A crank in the gas tank works the customer's toggles, which close the breaker. The link between them is yours.

Datum is the crank's pin with the breaker open. This pin is 9.95 mm thick and stands in a fork 10.4 mm wide. The toggles hang on a 10 mm pin 200 mm straight below. Both pins are square to the front. Two rollers, 14 mm across, stand 150 mm below the datum, one on each side of the link, with 18.5 mm between them; they keep its lower end on line.

To close, the link goes down 22 mm, while the upper pin sways 1.9 mm sideways. The toggles push back with up to 50 N m / 32 mm = 1.56 kN. The tank holds dry gas and cannot be opened for service. 2,000 operations, 2,000 links a year.

The link mostly pushes, so it must not buckle; otherwise it is a straight bar with two eyes. It is cut by laser from 10 mm C45, which leaves 0.4 mm of play in the fork, and zinc plated.

Its 18 mm width leaves 0.5 mm between the rollers. The sides are straight and parallel from eye to eye, because the rollers travel along them from 150 to 128 mm below the upper pin.

Across its thickness Euler's formula gives π² × 210,000 × 1,500 / 200² = 78 kN, but that is 432 MPa, and C45 yields at about 340 MPa. Johnson's formula, for such stocky bars, gives 340 × (1 − 340 / (4 × 432)) = 273 MPa, or 49 kN, thirty times the load. The pins press on the eyes with 1,560 / (10 × 10) = 16 MPa, so no bushes are fitted.

Both eyes are reamed to 10 mm F7 in one jig. That sets the 200 mm between them, on which the toggles' position depends, and keeps the bores parallel. They are reamed after plating, as zinc in the bore would jam the toggles' 10 mm pin; F7 leaves it at least 0.013 mm to turn in, and bare steel does not rust in the dry gas. The ends are rounded about the eyes, with 4 mm of steel round each.

The part in CadQuery (millimetres):

```python
"""Output link. Drops 22 as the breaker closes. x runs down from the crank's pin. Its lower eye takes the 10 mm pin of the customer's toggles, which close the breaker."""

import cadquery as cq

PIVOT_D = 10
OUTPUT_LINK_L = 200
OUTPUT_LINK_W = 18
OUTPUT_LINK_T = 10

eyes = (0, 0), (OUTPUT_LINK_L, 0)
link = (
    cq.Workplane("XY")
    .center(OUTPUT_LINK_L / 2, 0)
    .slot2D(OUTPUT_LINK_L + OUTPUT_LINK_W, OUTPUT_LINK_W)
    .extrude(OUTPUT_LINK_T)
)
pins = cq.Workplane("XY").pushPoints(eyes).circle(PIVOT_D / 2).extrude(OUTPUT_LINK_T)

result = link.cut(pins)
```
